The operator steers a hanging sheet lifter by a bar in front of it, standing at the edge of a sheet that reaches 750 mm from the lifter's centreline. The bar has to come within 100 mm of that edge and leave room for both hands and, behind it, for a valve. It is carried by two upright steel plates, whose outer faces stand 216 mm to the left and right of the middle; each extends 22 mm before and behind the centreline. Allow for 300 N when someone leans on the front. One lifter takes one, so 200 a year.

A single U of round tube gives two arms and a grip without a joint. It is S235, 30 mm across with a 2.5 mm wall: a comfortable size to hold, and easy to weld to the plates.

The arms lie against the plates' outer faces, so their centres are 216 + 15 = 231 mm from the middle. That leaves 432 mm clear between them for hands and valve. The front bar's centre is 700 mm out and its outer side 715 mm, 35 mm short of the sheet's edge. The arms run 25 mm behind the centreline, just past the plates, so the full plate length can be welded.

Leaning with 300 N puts 150 N on each arm. At the plate's front edge that is 150 x 678 / 1,372 mm³ = 74 MPa, about a third of the yield.

Both corners have a 100 mm centreline radius, over three tube diameters, and lie in one plane, so the tube is bent twice without turning it. Powder coating follows after welding.

CAD program (CadQuery, mm):

```python
"""Handle."""

import cadquery as cq

SIDE_T = 8
INSIDE_HALF = 202
OUTSIDE_HALF = INSIDE_HALF + SIDE_T
HANDLE_D = 30
HANDLE_WALL = 2.5
HANDLE_BEND = 100
HANDLE_REACH = 700
HANDLE_TAIL = 25
HANDLE_PLATE_T = 6
HANDLE_HALF = OUTSIDE_HALF + HANDLE_PLATE_T + HANDLE_D / 2

path = (
    cq.Workplane("XY")
    .moveTo(-HANDLE_HALF, HANDLE_TAIL)
    .lineTo(-HANDLE_HALF, -HANDLE_REACH + HANDLE_BEND)
    .tangentArcPoint((-HANDLE_HALF + HANDLE_BEND, -HANDLE_REACH), relative=False)
    .lineTo(HANDLE_HALF - HANDLE_BEND, -HANDLE_REACH)
    .tangentArcPoint((HANDLE_HALF, -HANDLE_REACH + HANDLE_BEND), relative=False)
    .lineTo(HANDLE_HALF, HANDLE_TAIL)
    .wire()
)

handle = (
    cq.Workplane("XZ", origin=(-HANDLE_HALF, HANDLE_TAIL, 0))
    .circle(HANDLE_D / 2)
    .circle(HANDLE_D / 2 - HANDLE_WALL)
    .sweep(path)
)

result = handle
```
